- Fixed pole of a small proportional gas valve. It closes the top of the guide tube and draws a plunger up when the coil carries 187 ampere-turns.
- Guide tube: non-magnetic, 7.2 mm bore, 8 mm outside. Its top end is the datum.
- Plunger: its end rests 4.33 mm inside the tube. It must lift 0.2 mm and stop on a 0.3 mm washer lying against this part.
- Coil and steel can slide over from above. The can has an 8.1 mm hole, and its outer end lies 11.2 mm above the datum.
- A thin M8x1 nut, 4 mm high, holds the can and is tightened to 0.5 N m.
- Dry gas at up to 0.5 MPa inside, the proof pressure; no leak allowed.
- The plunger must drop when the current stops.

This part carries magnetic flux, seals gas and acts as a bolt. Annealed stainless 430 does all three: it is magnetic, gives up its magnetism readily and needs no plating in the gas. It is turned from bar.

The nose is 7.16 mm in diameter, to enter the 7.2 mm bore. It is 3.83 mm long: 4.33 less the 0.2 mm lift and the 0.3 mm washer. A turned shoulder on the tube's end sets that length, so the stroke does not depend on how far the core is pushed in.

Above the shoulder the core is 8 mm, the same as the tube. The joint is flush and can be laser-welded all round. Gas pushes on it with only 0.5 x 41 = 20 N; the nut pulls harder, at roughly 300 N.

The stem runs 15.5 mm above the tube. Its last 5.8 mm is M8x1, which starts 1.5 mm inside the can's end and leaves 0.3 mm beyond the nut.

The part in build123d (millimetres):

```python
"""Core. Its shoulder seats on the tube's top end, the datum, which lies at z = 10 here; z runs upward. M8x1 for the coil nut."""

from build123d import *

GUIDE_BORE = 7.2
GUIDE_D = 8
GUIDE_FROM = -2.9
GUIDE_TO = 10
PRELOAD, LIFT = 0.07, 0.2  # the plunger rests so far above the tube's lower end, and the coil lifts it so much further
PLUNGER_LONG = 8.5
PLUNGER_Z = GUIDE_FROM + PRELOAD
WASHER = 0.3
CORE_Z = PLUNGER_Z + PLUNGER_LONG + LIFT + WASHER
CORE_D = GUIDE_BORE - 0.04
CORE_TO = 25.5


def turned(profile, plane=Plane.XY, mode=Mode.ADD):
    """Revolves a half section of (diameter, z) about the plane's normal."""
    with BuildSketch(Plane(plane.origin, x_dir=plane.x_dir, z_dir=-plane.y_dir)) as section:
        Polygon(*[(d / 2, z) for d, z in profile], align=None)
    revolve(section.sketch, Axis(plane.origin, plane.z_dir), mode=mode)


with BuildPart() as p:
    turned([(0, CORE_Z), (CORE_D, CORE_Z), (CORE_D, GUIDE_TO), (GUIDE_D, GUIDE_TO),
            (GUIDE_D, CORE_TO - 0.7), (GUIDE_D - 1.4, CORE_TO), (0, CORE_TO)])

result = p.part
```
